A walking robot's left thigh is split lengthwise. This half faces the other leg; 300 are needed a year, for indoor use. Datum: knee axis in the split plane, x outward, y back, z up.

- Outer half: meets at x = 0. It has M4 threads at (y, z) = (16, 90), (−68, 226), (−64, 146), (16, 226), (17, 160) and 3 mm dowels at (−50, 84), (22, 196).
- Hip drive: vertical axis at y = −26, housing face at z = 250.5, pilot 47, M3 threads on a 56 circle, four of them on this side. Its body, 62 mm in diameter, hangs down to z = 191.
- Thrust bearing 70 × 95 × 4.5 on that axis, top at z = 253.5; the floor under it lies 1.5 mm below the drive's seat, within 0.02. It presses down with up to 3.5 kN.
- Knee: a 103 mm ring turns between x = −22.5 and 20. The drive inside it stands out to x = −31, and a cable sweeps round that end, which takes a room 97 mm in diameter. A 26 × 5 bearing lies at x = −31.5 to −36.5 and takes 2.5 kN.
- A 70 mm cap closes the knee's inner side.

The half must hold a drive at its top and a bearing at the knee, and still be a hollow limb. I cast it in A356 by the lost-wax process, with 3 mm walls, have it heat-treated, and mill only what fits.

At the top, a 3 mm flange takes the drive's pilot and four countersunk screws. The bearing's groove, 4.5 deep, is cut round it and its floor is held to the drive's seat, since the other half carries the rest of the same bearing.

At the knee, one cheek reaches to x = −48. Its 26.04 mm bearing seat is bored from the split side; it holds 4.2 mm of the bearing's width, and 2.5 kN on 26 × 4.2 mm is only 23 MPa. The cap lies 1 mm deep in the cheek's outer face.

The M4 heads sink into wells that leave 6 mm to clamp. One dowel hole is reamed to locate, and the other is 0.1 wider, so that it only stops the halves from turning.

The part in CadQuery (millimetres):

```python
"""Left thigh inner."""

import math
import cadquery as cq

THIGH_L = 323
KNEE_BACK = 26
SLIP = 0.04
LEAD_IN = 0.3
HOUSING_FACE = -0.5
SUPPORT_D = 26
SUPPORT_W = 5
DOWEL_D, DOWEL_L = 3, 8

# The sizes of the two joint modules
SMALL_D, SMALL_PILOT, SMALL_FLANGE, SMALL_MOUNT_R, SMALL_MOUNT_M = 62, 47, 3, 28, 3
LARGE_D, LARGE_L, LARGE_BOSS = 86, 62, 63

CLEAR = {3: 3.4, 4: 4.5}
COUNTERBORE = {4: 7.6}
SHELL = 3
GAP = 1
THIGH = [(0, 41, -34, 24, 3), (45, 43, -47, 25, 3.4), (68, 43, -56, 25, 3.2), (110, 47, -68, 25, 2.9), (160, 53, -78, 27, 2.7),
         (215, 56, -81, 28, 2.7), (253.5, 55, -79, 27, 2.7)]
THIGH_FACET = [(-92, 240), (-78, 205), (-71, 135), (-48, 52)]  # a ramp, then an arc
KNEE_CHEEK = [(53, 20), (52, 31), (48, 39), (42, 45.5), (36.5, 48)]  # radius, distance from the leg's middle
KNEE_RING_D = 103
FAR, GROOVE_W = 500, 13

STOCK, BACK_CUT = 0.8, 3
CAST_SEAT = HOUSING_FACE - STOCK
CHANNEL_W = 7
BUNDLE_D = 3.5
CAP_SUNK = 1
KNEE_CAP_D = 70
DOWEL_POST_D = 8
SEAM_GRIP = 6
KNEE_SLOT = (-23.5, 21)
HIP_YAW_FACE = 72
HIP_YAW_Z = THIGH_L - HIP_YAW_FACE
THRUST = (70, 95)
THRUST_H = 4.5
KNEE_FACE = 31
SEAM_M, SEAM_MIDDLE = 4, -25
SEAM_SCREWS = [(16, 90), (-68, 226), (-64, 146), (16, 226), (17, 160)]  # y, z
SEAM_DOWELS = [(-50, 84), (22, 196)]


def oval(z, x, y0, y1, n, count=24, start=120):
    """Points round one section, from an angle on."""
    points = []
    for k in range(count):
        angle = math.radians(360 * (k + 0.5) / count + start)
        u, v = math.cos(angle), math.sin(angle)
        size = (abs(u) ** n + abs(v) ** n) ** (1 / n)
        points.append(cq.Vector(x * u / size, (y0 + y1) / 2 + (y1 - y0) / 2 * v / size, z))
    return points


def even(rows, count):
    """Rows at even steps, on curves that pass through the given ones and never overshoot them."""
    steps = [math.hypot(b[0] - a[0], max(abs(v - u) for u, v in zip(a[1:4], b[1:4]))) for a, b in zip(rows, rows[1:])]
    rates = [[(v - u) / h for u, v in zip(a, b)] for a, b, h in zip(rows, rows[1:], steps)]
    slopes = [rates[0], *([2 * p * q / (p + q) if p * q > 0 else 0 for p, q in zip(a, b)] for a, b in zip(rates, rates[1:])), rates[-1]]
    out = []
    for i in range(count):
        s, k = i * sum(steps) / (count - 1), 0
        while k < len(steps) - 1 and s > steps[k]:
            s, k = s - steps[k], k + 1
        t, h = s / steps[k], steps[k]
        out.append([(1 + 2 * t) * (1 - t) ** 2 * a + t * (1 - t) ** 2 * h * p + t * t * (3 - 2 * t) * b + t * t * (t - 1) * h * q
                    for a, b, p, q in zip(rows[k], rows[k + 1], slopes[k], slopes[k + 1])])
    return out


def body(rows, wall=0):
    """A smooth solid along Z through the rows; with a wall, the room inside it."""
    if wall:
        near = [(rows[max(k - 1, 0)], rows[min(k + 1, len(rows) - 1)]) for k in range(len(rows))]
        rows = [(r[0], *(r[i] + wall * min(2.2, math.hypot(1, (b[i] - a[i]) / (b[0] - a[0]))) * way for i, way in ((1, -1), (2, 1), (3, -1))), r[4])
                for r, (a, b) in zip(rows, near)]
    wires = []
    for row in even(rows, 2 * len(rows)):
        points = oval(*row)
        edge = cq.Edge.makeSpline(points, periodic=True, parameters=list(range(len(points) + 1)))
        wires.append(cq.Wire.assembleEdges([edge]))
    return cq.Workplane(obj=cq.Solid.makeLoft(wires))


def drum(d, x0, x1):
    """A cylinder across the robot, about the knee's axis."""
    return cq.Workplane("YZ", origin=(x0, 0, 0)).circle(d / 2).extrude(x1 - x0)


def barrel(cheek):
    """The two domed cheeks of a fork, as one body."""
    rise = [(h, r) for r, h in cheek]
    fall = [(-h, r) for r, h in reversed(cheek)]
    return (
        cq.Workplane("XY")
        .moveTo(*fall[-1])
        .lineTo(*rise[0])
        .spline(rise[1:], includeCurrent=True)
        .lineTo(rise[-1][0], 0)
        .lineTo(fall[0][0], 0)
        .lineTo(*fall[0])
        .spline(fall[1:], includeCurrent=True)
        .close()
        .revolve(360, (0, 0, 0), (1, 0, 0))
        .rotate((0, 0, 0), (1, 0, 0), -70)
    )


def knee_slot(x0, x1, grow=0):
    outline = (
        cq.Workplane("YZ", origin=(x0, 0, 0))
        .polyline([(-80, -60), (-80, 66), (-20, 46), (10, 46), (60, 72), (60, -60)])
        .close()
    )
    if grow:
        outline = outline.offset2D(grow, "intersection")
    return outline.extrude(x1 - x0).union(drum(KNEE_RING_D + 2 + 2 * grow, x0, x1))


def thigh_facet(deeper=0):
    ramp, *arc = [(y + deeper, z) for y, z in THIGH_FACET]
    return (
        cq.Workplane("YZ", origin=(-60, 0, 0))
        .moveTo(*arc[0])
        .threePointArc(arc[1], arc[2])
        .lineTo(arc[2][0] - 50, arc[2][1])
        .lineTo(ramp[0] - 10, ramp[1])
        .lineTo(*ramp)
        .close()
        .extrude(120)
    )


def post(y, z, d):
    """A post across the robot, tied by a rib to the nearer wall."""
    side = 1 if y > SEAM_MIDDLE else -1
    return cq.Workplane("YZ").center(y + 20 * side, z).slot2D(40 + d, d).extrude(100, both=True)


def turned(outline, y, z):
    """A body of revolution along X from its (x, radius) outline."""
    return cq.Workplane("XY", origin=(0, y, z)).polyline(outline).close().revolve(360, (0, 0, 0), (1, 0, 0))


top = THIGH[-1][0]
skin = body(THIGH).cut(thigh_facet()).union(barrel(KNEE_CHEEK)).cut(knee_slot(*KNEE_SLOT))

# The room inside, less the collar round the hip yaw module and the posts for the seam's screws and dowels
collar = (
    cq.Workplane("XY", origin=(0, -KNEE_BACK, top - THRUST_H - 5))
    .rect(300, 300)
    .circle((SMALL_D + 1) / 2)
    .extrude(20)
)
ceiling = cq.Workplane("XY", origin=(0, -KNEE_BACK, HIP_YAW_Z + CAST_SEAT)).rect(300, 300).extrude(20)
room = body(THIGH, SHELL).cut(thigh_facet(SHELL)).cut(collar).cut(ceiling).cut(knee_slot(-100, 100, SHELL))
for spots, d in ((SEAM_SCREWS, COUNTERBORE[SEAM_M] + 4.4), (SEAM_DOWELS, DOWEL_POST_D)):
    for y, z in spots:
        room = room.cut(post(y, z, d))
room = cq.Workplane(obj=max(room.solids().vals(), key=lambda s: s.Volume()))

# The inner half
inner = skin.cut(room).cut(cq.Workplane("YZ").rect(2 * FAR, 2 * FAR).extrude(FAR))

# The room between the fork's cheeks, and the cable's groove
idle = KNEE_FACE - LARGE_L - GAP
past_lip = drum(LARGE_D + 2 * BUNDLE_D + 4, idle, 0)  # the shank's cable sweeps round in it
groove_start, groove_end = LARGE_BOSS / 2 + 0.5, KNEE_CHEEK[0][0] + 9
cable_groove = (
    cq.Workplane(cq.Plane(origin=(KNEE_FACE - LARGE_L / 2 - 3, 0, 0), xDir=(0, 1, 0.25), normal=(1, 0, 0)))
    .center(0, (groove_start + groove_end) / 2)
    .rect(CHANNEL_W, groove_end - groove_start)
    .extrude(10)
)
inner = inner.cut(past_lip).cut(cable_groove)

# The seat of the idle cheek's cap, the support bearing's seat and the hole behind it
cheek_face = -KNEE_CHEEK[-1][1]
support_r = (SUPPORT_D + SLIP) / 2
support_end = idle - SUPPORT_W - 0.3
support = turned([(idle, 0), (idle, support_r + LEAD_IN), (idle - LEAD_IN, support_r), (support_end, support_r), (support_end, 0)], 0, 0)
inner = (
    inner
    .cut(drum(KNEE_CAP_D + 0.4, cheek_face - 5, cheek_face + CAP_SUNK))
    .cut(drum(SUPPORT_D - 4, cheek_face, KNEE_FACE - LARGE_L))
    .cut(support)
)

# The seam's screw holes, with room for the heads
inner = (
    inner
    .cut(cq.Workplane("YZ").pushPoints(SEAM_SCREWS).circle(CLEAR[SEAM_M] / 2).extrude(-SEAM_GRIP))
    .cut(cq.Workplane("YZ", origin=(-SEAM_GRIP, 0, 0)).pushPoints(SEAM_SCREWS).circle((COUNTERBORE[SEAM_M] + 0.4) / 2).extrude(-100))
)

# the first dowel locates, the second only clocks
tip = math.tan(math.radians(20))
depth = DOWEL_L / 2 + 0.5
r = DOWEL_D / 2
reamed = [(0, 0), (0, r + LEAD_IN), (-LEAD_IN, r), (-depth, r), (-depth, r - 0.1), (-depth - 0.6, r - 0.1), (-depth - 0.6 - (r - 0.1) * tip, 0)]
r = (DOWEL_D + 0.1) / 2
drilled = [(0, 0), (0, r), (-depth, r), (-depth - r * tip, 0)]
inner = inner.cut(turned(reamed, *SEAM_DOWELS[0])).cut(turned(drilled, *SEAM_DOWELS[1]))

# The pilot bore and the faced seat of the hip yaw module's housing
pilot_r, back_r = SMALL_PILOT / 2, (SMALL_D + 0.6) / 2
housing = (
    cq.Workplane("XZ", origin=(0, -KNEE_BACK, top))
    .polyline([(0, 0), (pilot_r + LEAD_IN, 0), (pilot_r, -LEAD_IN), (pilot_r, -SMALL_FLANGE), (back_r, -SMALL_FLANGE),
               (back_r, -SMALL_FLANGE - BACK_CUT), (0, -SMALL_FLANGE - BACK_CUT)])
    .close()
    .revolve(360, (0, 0, 0), (0, 1, 0))
)
thrust_r = (THRUST[1] + 0.4) / 2
thrust_groove = (
    cq.Workplane("XY", origin=(0, -KNEE_BACK, top - THRUST_H))
    .circle(thrust_r)
    .circle(thrust_r - GROOVE_W)
    .extrude(THRUST_H)
)
inner = inner.cut(housing).cut(thrust_groove)

# The countersunk holes by which the thigh holds the housing
result = (
    inner
    .copyWorkplane(cq.Workplane("XY", origin=(0, -KNEE_BACK, top)))
    .polarArray(SMALL_MOUNT_R, 112.5, 135, 4)
    .cskHole(CLEAR[SMALL_MOUNT_M], 2.24 * SMALL_MOUNT_M, 90, SMALL_FLANGE)
)
```
